A hand-held control has three rotary controls, and each needs a knob: 90,000 a year in all.

The potentiometer shaft is 6 mm across with 18 teeth and a 0.8 mm slot through its end. The toothed length is 6.2 mm and starts at a shoulder that stands 0.5 mm above the box's flat top. The two closest shafts are 24.5 mm apart, and the knobs must stay well clear of each other. The control turns 300° with about 10 mN m of friction.

Players turn it with damp fingers between rallies, often without looking. It is pushed on by hand at the end of assembly, must stay on when the control is dropped, and must not rub on the box.

At 18.5 mm across, turning takes 0.010 / 0.009 = 1.1 N at the fingertips, and 6 mm stay free between the closest pair. Twenty flutes, about 0.65 mm deep, give damp fingers a hold. The top is a dome, 9.7 mm high, without corners to catch in a drop.

It is injection-moulded ABS: dome and flutes come from one side of the tool, the toothed bore from the other. The wall is 1.9 mm with a hollow below, because a solid dome would sink.

An 8.6 mm hub inside carries the 18 teeth. The bore narrows from 6.04 mm at its mouth to 5.9 mm at the end of the teeth. So it starts easily and ends 0.1 mm tight, and the slotted shaft springs together to take that up. A cone at the mouth finds the shaft. The rim ends level with the shaft's shoulder, 0.5 mm clear of the box.

CAD program (build123d, mm):

```python
"""Knob."""

from math import radians, tan
from build123d import *

DRAFT = 1
CORE_DRAFT = 0.6  # ribs, bosses and core pins
KNOB_D = 18.5
KNOB_H = 9.7
KNOB_FLUTES = 20
POT_SHAFT_D = 6
POT_TEETH = 18
KNOB_BORE_H = 6.2
ON_BASE = (Align.CENTER, Align.CENTER, Align.MIN)


def boss(d, height, draft=CORE_DRAFT, mode=Mode.ADD):
    """A round boss or hole that narrows from its base; a negative draft widens it."""
    return Cone(d / 2, d / 2 - height * tan(radians(draft)), height, align=ON_BASE, mode=mode)


def splines(d):
    """The section of a potentiometer's 18-tooth knurled shaft"""
    with BuildSketch() as section:
        Polygon(*[Vector(d / 2 - 0.3 * (k % 2), 0).rotate(Axis.Z, k * 180 / POT_TEETH) for k in range(2 * POT_TEETH)], align=None)
    return section.sketch


r, skirt = KNOB_D / 2, KNOB_H - KNOB_D / 2
with BuildPart() as knob:
    with BuildSketch(Plane.XZ):
        with BuildLine():
            Polyline((r, skirt), (r + 0.05, 0), (r - 1.85, 0), (r - 1.9, skirt))
            CenterArc((0, skirt), r, 0, 90)
            CenterArc((0, skirt), r - 1.9, 0, 90)
            Line((0, KNOB_H), (0, KNOB_H - 1.9))
        make_face()
    revolve(axis=Axis.Z)
    with PolarLocations(r + 0.35, KNOB_FLUTES, start_angle=9):
        boss(2, KNOB_H, -DRAFT, Mode.SUBTRACT)
    boss(POT_SHAFT_D + 2.6, KNOB_H - 1.7, -CORE_DRAFT)
    loft([splines(POT_SHAFT_D + 0.04), Pos(0, 0, KNOB_BORE_H) * splines(POT_SHAFT_D - 0.1)], ruled=True, mode=Mode.SUBTRACT)
    boss(POT_SHAFT_D - 1.4, KNOB_H - 2.2, DRAFT, Mode.SUBTRACT)
    Cone(POT_SHAFT_D / 2 + 0.3, POT_SHAFT_D / 2 - 0.6, 0.9, align=ON_BASE, mode=Mode.SUBTRACT)

result = knob.part
```
